The avionics and parachute canister of a parcel drone need a lid against rain. Heights are from the top of the six spacers that carry it.

- Spacers: M3 threads at radius 114 mm, every 60 degrees from 0; washers 7 mm across.
- Foam arcs between radii 121 and 128 mm press on it from below. Warm air leaves between them, and rain must not get in there.
- The parachute's own cap, radius 58 mm, stands on the centre line with its top at 57 mm. It must fly out freely.
- A foam ring, radius 57 to 62 mm and 5 mm thick, hangs from the cover and grips the cap's skirt between heights 47 and 56 mm.
- Inside, receivers reach radius 100 mm at height 7 mm, and aerials reach radius 80 mm at height 24 mm.
- Satellite signals must pass through.
- 12 a year.

The receivers have to see through this part, which rules out metal. At 12 a year a vacuum-formed ABS sheet over a male tool is the cheap way to a large thin dome. The wall is 1.2 mm.

The dome is an ellipse of 108 mm radius at its foot, cut flat at 54 mm. That leaves about 22 mm of height inside at radius 100, well over the receivers. The flat roof gives the foam ring a level seat just below the cap's top. A hole of radius 59 mm in it leaves the cap 1 mm all round, so it cannot catch on the way out.

At the foot a flange runs out to radius 134 mm, 6 mm past the foam arcs, as an eave over the gaps where the air leaves. The fillet between dome and flange is only 2 mm, so the washers at radius 114 lie flat. Their holes are 3.6 mm, which leaves the plastic some room to move.

CAD program (FreeCAD, mm):

```python
"""Top cover."""

import math
import FreeCAD as App
import Part
from FreeCAD import Vector

BAYS = (0, 60, 120, 180, 240, 300)  # angles of the screws
COVER_WALL, COVER_FLANGE, COVER_HOLE = 1.2, 1.3, 3.6
COVER_R = 134
DOME_R, DOME_RISE, DOME_H, DOME_EYE_R = 108, 71, 54, 59
COVER_SCREW_R = 114


def polar(r, angle, z=0):
    return Vector(r * math.cos(math.radians(angle)), r * math.sin(math.radians(angle)), z)


COVER_HOLES = [polar(COVER_SCREW_R, a, -2 * COVER_FLANGE) for a in BAYS]


def fillet(crown, y, radius):
    """Arc between the crown and the level line at y: outside the crown, or inside it with a negative radius.

    Gives the crown's parameter at the tangent point, the arc, and its end on the line.
    """
    a, b = crown.MajorRadius, crown.MinorRadius
    low, high = 0.0, math.pi / 2
    for _ in range(60):
        t = (low + high) / 2
        normal = Vector(b * math.cos(t), a * math.sin(t), 0).normalize()
        center = crown.value(t) + normal * radius
        if center.y < y + radius:
            low = t
        else:
            high = t
    on_crown = crown.value(t)
    on_line = Vector(center.x, y, 0)
    middle = center + (on_crown + on_line - center * 2).normalize() * abs(radius)
    return t, Part.Arc(on_crown, middle, on_line).toShape(), on_line


def dome(wall=0.0):
    """The cover's outside, or with wall the room under it: its outline from the eye to the rim."""
    top = COVER_FLANGE if not wall else 0
    height = DOME_H - wall
    crown = Part.Ellipse(Vector(0, -4, 0), DOME_R - wall, DOME_RISE + 4 - wall)
    t_foot, foot, foot_end = fillet(crown, top, 2 + wall)
    t_shoulder, shoulder, shoulder_end = fillet(crown, height, wall - 20)
    return [
        Part.LineSegment(Vector(DOME_EYE_R, height, 0), shoulder_end).toShape(),
        shoulder,
        crown.toShape(t_foot, t_shoulder),
        foot,
        Part.LineSegment(foot_end, Vector(COVER_R, top, 0)).toShape(),
    ]


rim = Part.LineSegment(Vector(COVER_R, COVER_FLANGE, 0), Vector(COVER_R, 0, 0)).toShape()
# the parachute's lid comes through here
eye = Part.LineSegment(Vector(DOME_EYE_R, DOME_H - COVER_WALL, 0), Vector(DOME_EYE_R, DOME_H, 0)).toShape()

profile = Part.Face(Part.Wire(dome() + [rim] + dome(COVER_WALL)[::-1] + [eye]))
profile.rotate(Vector(0, 0, 0), Vector(1, 0, 0), 90)
cover = profile.revolve(Vector(0, 0, 0), Vector(0, 0, 1), 360)
cover = cover.cut([Part.makeCylinder(COVER_HOLE / 2, 4 * COVER_FLANGE, p) for p in COVER_HOLES])

result = cover
Part.show(result)
```
